Between a vacuum gauge and the plastic tee that feeds it, one fitting has to join a thread to a plain socket without leaking. The gauge's stem has an M10 × 1 male thread 11 mm long, a flat end and a 3 mm bore. The tee's socket is 6.5 mm in diameter and 9.5 mm deep, and the tee is pressed on after the fitting is tight, so that it can be pointed at its hoses. Two O-rings, 4 mm inside and 1.5 mm thick, are available as seals and want 15 to 28% squeeze. The joint holds −70 kPa in moist air, carries no steady flow and sees light vibration. The maker builds 3,000 pumps a year with one in each.

I turn this from 14 mm hexagon brass bar, so the spanner flats need no milling. The thread is 7 mm long and ends in a 3 mm relief, which lets the stem's flat end come down on the floor. There the first O-ring lies in a recess 1.15 mm deep, a squeeze of 0.35/1.5 = 23%, fixed by metal touching metal and not by how hard it is tightened. The 9 mm tail carries the second O-ring in a groove 4.2 mm in diameter; inside the 6.5 mm socket that gives the same 1.15 mm gap. Holding and sealing are kept apart. A 5 mm knurled band, 6.6 mm across, bites the socket near its mouth, and the rest of the tail is 6.4 mm and slides in. The bore is only 2 mm, which is enough for a gauge and leaves 1.1 mm of wall under the groove.

The part in FreeCAD (millimetres):

```python
"""Gauge connector."""

import math
import FreeCAD as App
import Part
from FreeCAD import Vector

LEAD_IN = 0.3
STEM_D = 10
NUT_AF, NUT_DEPTH, NUT_FLOOR, NUT_RELIEF_D, NUT_RELIEF_W = 14, 10, 3, 10.2, 3
SEAL_GAP = 1.15
SEAL_SEAT_D = 7.2
TAIL_D, TAIL_FIT, TAIL_L, TAIL_BORE, KNURL_L, GLAND_Z, GLAND_W = 6.5, 0.1, 9, 2, 5, -10, 2


def cylinder(d, z0, z1):
    return Part.makeCylinder(d / 2, abs(z1 - z0), Vector(0, 0, z0), Vector(0, 0, z1 - z0))


def ring(outer, bore, z0, z1):
    return cylinder(outer, z0, z1).cut(cylinder(bore, z0, z1))


knurl, tip = -NUT_FLOOR - KNURL_L, -NUT_FLOOR - TAIL_L

corner_r = NUT_AF / 2 / math.cos(math.radians(30))
corners = [
    Vector(corner_r * math.cos(math.radians(60 * i)), corner_r * math.sin(math.radians(60 * i)), -NUT_FLOOR)
    for i in range(6)
]
hexagon = Part.Face(Part.makePolygon(corners + corners[:1]))
p = hexagon.extrude(Vector(0, 0, NUT_FLOOR + NUT_DEPTH))
p = p.fuse(cylinder(TAIL_D + TAIL_FIT, knurl, -NUT_FLOOR))
p = p.fuse(cylinder(TAIL_D - TAIL_FIT, tip, knurl)).removeSplitter()
p = p.makeChamfer(LEAD_IN, [e for e in p.Edges if e.CenterOfMass.z < tip + 0.01])
p = p.cut(ring(NUT_AF, TAIL_D - 2 * SEAL_GAP, GLAND_Z - GLAND_W / 2, GLAND_Z + GLAND_W / 2))
for d, z in (STEM_D, NUT_DEPTH), (NUT_RELIEF_D, NUT_RELIEF_W), (SEAL_SEAT_D, -SEAL_GAP), (TAIL_BORE, tip):
    p = p.cut(cylinder(d, 0, z))

result = p.removeSplitter()
Part.show(result)
```
